The tube column of an X-ray table swings on a toothed sector behind an upright steel plate. Two covers shut the gearing in and meet on the vertical line through the swing axis. Design the one on the patient's foot side.

Positions are from the swing axis: across toward the feet, then up.
- Outline to close on: along the plate's lower edge at −134 mm, through its corners at (140, −134) and (314, 80) mm, both rounded to 40 mm, and up its side to a corner at (314, 190), rounded to 60 mm. There the plate runs on upward, and the outline crosses its rear face, round a corner at (190, 384) mm, rounded to 120 mm, and toward one at (−126, 468), rounded to 400 mm. That last curve meets the other cover on the centre line, 422 mm up.
- The toothed sector reaches 48 mm behind the plate.
- A round flange of 244 mm diameter turns on the axis, 48 to 60 mm behind the plate, and must come through. The gap may take no finger.
- M6 posts, 55 mm high, at (175, −30), (251, 251) and (86, 345) mm.
- It must come off with the column in place.
- Disinfectant; 150 a year.

A shallow tray of this size, needed 150 times a year, is a typical vacuum-formed part. I use ABS with a 3 mm wall, 3° of draft and edges rounded to 6 mm, trimmed and drilled after forming.

The tray is about 58 mm deep. Its floor rests on the 55 mm posts and clears the sector by 7 mm. The rim follows the given outline at full size, but is trimmed 0.4 mm short of the plate's face. The posts then set the height, and the rim neither rattles nor bends the cover.

The flange comes through half of a 249 mm opening, with 2.5 mm all round. That is too narrow for a finger, and wide enough for a formed part beside a turning one.

The edge on the centre line is cut straight, 0.4 mm short of the middle. The opening is therefore a half circle, open to one side, and the cover slides off sideways past the column once its three screws are out. The holes are 6.6 mm, with washers under the heads to spread the load on the plastic.

CAD program (CadQuery, mm):

```python
"""Foot swing cover."""

import math
import cadquery as cq

CLEAR = {3: 3.4, 4: 4.5, 5: 5.5, 6: 6.6, 8: 9, 10: 11, 12: 13.5}  # ISO 273, medium
SHELL, DRAFT = 3, 3  # wall and draft of the formed covers
SEAM = 0.4


def polar(radius, angle):
    return (radius * math.cos(math.radians(angle)), radius * math.sin(math.radians(angle)))


UPRIGHT_HALF = 314
FLANGE_D = 244
SWING_COVER_OUTLINE = [(140, -134, 40), (UPRIGHT_HALF, 80, 40), (UPRIGHT_HALF, 190, 60), (190, 384, 120), (-126, 468, 400), (-346, 248, 80), (-346, -134, 20)]
SWING_COVER_POST, SWING_COVER_GAP = 55, 2.5
SWING_COVER_DEEP = SWING_COVER_POST + SHELL
SWING_COVER_HOLES = [(-160, -110), (175, -30), *[polar(355, angle) for angle in (45, 76, 98, 139)]]


def contour(corners):
    """A wire through corners (x, y, radius)."""
    wire = cq.Wire.makePolygon([cq.Vector(x, y) for x, y, _ in corners], close=True)
    for x, y, radius in corners:
        corner = min(wire.Vertices(), key=lambda v: (v.Center() - cq.Vector(x, y)).Length)
        wire = wire.fillet2D(radius, [corner])
    return wire


def tub(corners, deep, edge, draft, wall=0):
    """A formed cover's outside, or with wall the room in it: a drafted outline with a rounded floor."""
    outline = contour(corners)
    if wall:
        outline = outline.offset2D(-wall / math.cos(math.radians(draft)))[0]
    return (
        cq.Workplane(obj=outline)
        .toPending()
        .extrude(deep - wall, taper=draft)
        .faces(">Z")
        .edges()
        .fillet(edge - wall)
    )


def swing_cover_body(wall=0):
    """Seen from behind, from the swing axis."""
    return tub([(-x, z, radius) for x, z, radius in reversed(SWING_COVER_OUTLINE)], SWING_COVER_DEEP - SEAM, 6, DRAFT, wall)


cover = (
    swing_cover_body()
    .cut(swing_cover_body(SHELL))
    .faces(">Z")
    .workplane(origin=(0, 0, 0))
    .hole(FLANGE_D + 2 * SWING_COVER_GAP, SHELL)
    .pushPoints([(-x, z) for x, z in SWING_COVER_HOLES])
    .hole(CLEAR[6], SHELL)
)

other_side = (
    cq.Workplane("XY")
    .box(500 + SEAM, 1000, 101, centered=(False, True, False))
    .translate((-SEAM, 0, -1))
)

result = cover.cut(other_side)
```
